This seat holds a motor's angle-sensor board square and central over a spinning magnet. Heights are from the rear shield's face, where a register 16 mm across stands 1.5 mm high and two M3 threads lie 21 mm above and below the axis. The board, 30 mm across and 1.6 mm thick, must lie with its underside at 16 mm. It has two holes for 2.2 × 9.5 mm tapping screws, 11.5 mm left and right of the axis, and two 1.3 mm locating holes on a 13.6 mm radius at 45° and 270°. The magnet's hub, 15 mm across, turns inside from 2.5 to 13.8 mm. A steel shell of 31.4 mm bore goes over it all and shares the M3 screws, and a gasket of 49 mm bore surrounds the foot. The place runs at about 100 °C. 50,000 a year.

Glass-filled PBT keeps its shape at 100 °C, and one moulding can carry the register, the screw bosses and the pegs.

A foot 48 mm across and 2 mm thick fits inside the gasket and takes the M3 screws. Its centre hole has 0.15 mm of play on the register, so the sensor is at most 0.075 mm off centre from that fit. A tube rises to 16 mm, 30.8 mm outside, so the shell slips over with 0.3 mm a side. Its 25.4 mm bore clears the hub.

Two bosses grow from the tube's wall. Their pilot holes are 8.6 mm deep for the 7.9 mm of screw below the board. The bosses are cored from underneath, as solid ones would sink. Two 1.15 mm pegs place the board; with the screws, their uneven angles let it on one way only. The tube, bosses and pegs have 1° of draft.

CAD program (OpenSCAD, mm):

```openscad
// Encoder seat.

$fn = 192;

m3_clear = 3.4;
mould_draft = 1;
cast_fillet = 0.8;
small_fillet = 0.5;
register_d = 16;
boss_circle_r = 21;
board_t = 1.6;
seat_d = 48;
seat_t = 2;
seat_h = 16;
seat_tube_d = 30.8;
seat_tube_bore = 25.4;
seat_play = 0.15;
board_screw_r = 11.5;
board_boss_d = 4.6;
tapping_pilot = 1.8;
tapping_depth = 8.6;
board_peg_r = 13.6;
board_peg_angles = [45, 270];
board_peg_d = 1.15;
eps = 0.01;

// How far a drafted wall moves over that depth.
function lean(depth, angle) = depth * tan(angle);

function polar(r, angle) = [r * cos(angle), r * sin(angle)];

function arc(centre, r, from, to, steps = 24) =
    [for (i = [0 : steps]) centre + polar(r, from + (to - from) * i / steps)];

// Distance from a drafted wall's foot to the centre of its fillet.
function fillet_inset(r) = r * tan(45 - mould_draft / 2);

seat_screw_spots = [[0, boss_circle_r], [0, -boss_circle_r]];
board_screw_spots = [[board_screw_r, 0], [-board_screw_r, 0]];
boss_core_spots = [for (side = [1, -1]) [side * (board_screw_r + 0.5), 0]];
board_peg_spots = [for (a = board_peg_angles) polar(board_peg_r, a)];

taper = lean(seat_h - seat_t, mould_draft);

// A round pin of radius r at z = 0, narrowing upwards, with its foot sunk by eps.
module drafted_pin(r, h, angle = mould_draft) {
    translate([0, 0, -eps])
        cylinder(h = h + eps, r1 = r + lean(eps, angle), r2 = r - lean(h, angle));
}

module seat_body() {
    rotate_extrude()
        polygon(concat(
            [[(register_d + seat_play) / 2, 0], [seat_d / 2, 0], [seat_d / 2, seat_t]],
            arc([seat_tube_d / 2 + fillet_inset(cast_fillet), seat_t + cast_fillet],
                cast_fillet, 270, 180 + mould_draft),
            [[seat_tube_d / 2 - taper, seat_h], [seat_tube_bore / 2 + taper, seat_h]],
            arc([seat_tube_bore / 2 - fillet_inset(small_fillet), seat_t + small_fillet],
                small_fillet, -mould_draft, -90),
            [[(register_d + seat_play) / 2, seat_t]]
        ));
}

// A board boss, joined to the tube wall on its +x side.
module board_boss() {
    foot_w = board_boss_d + 2 * taper;
    hull() {
        drafted_pin(foot_w / 2, seat_h - seat_t);
        linear_extrude(height = seat_h - seat_t,
                       scale = [(3 - taper) / 3, board_boss_d / foot_w])
            translate([0, -foot_w / 2])
                square([3, foot_w]);
    }
}

module encoder_seat() {
    difference() {
        union() {
            seat_body();
            for (a = [0, 180])
                rotate([0, 0, a])
                    translate([board_screw_r, 0, seat_t])
                        board_boss();
            for (p = board_peg_spots)
                translate([p[0], p[1], seat_h])
                    drafted_pin(board_peg_d / 2, board_t);
        }
        for (p = board_screw_spots)
            translate([p[0], p[1], seat_h])
                mirror([0, 0, 1])
                    drafted_pin(tapping_pilot / 2, tapping_depth, 0.5);
        // the bosses are cored from below
        for (p = boss_core_spots)
            translate(p)
                drafted_pin(1.4, seat_h - tapping_depth - 1.5);
        for (p = seat_screw_spots)
            translate([p[0], p[1], -eps])
                cylinder(h = seat_t + 2 * eps, d = m3_clear);
    }
}

encoder_seat();
```
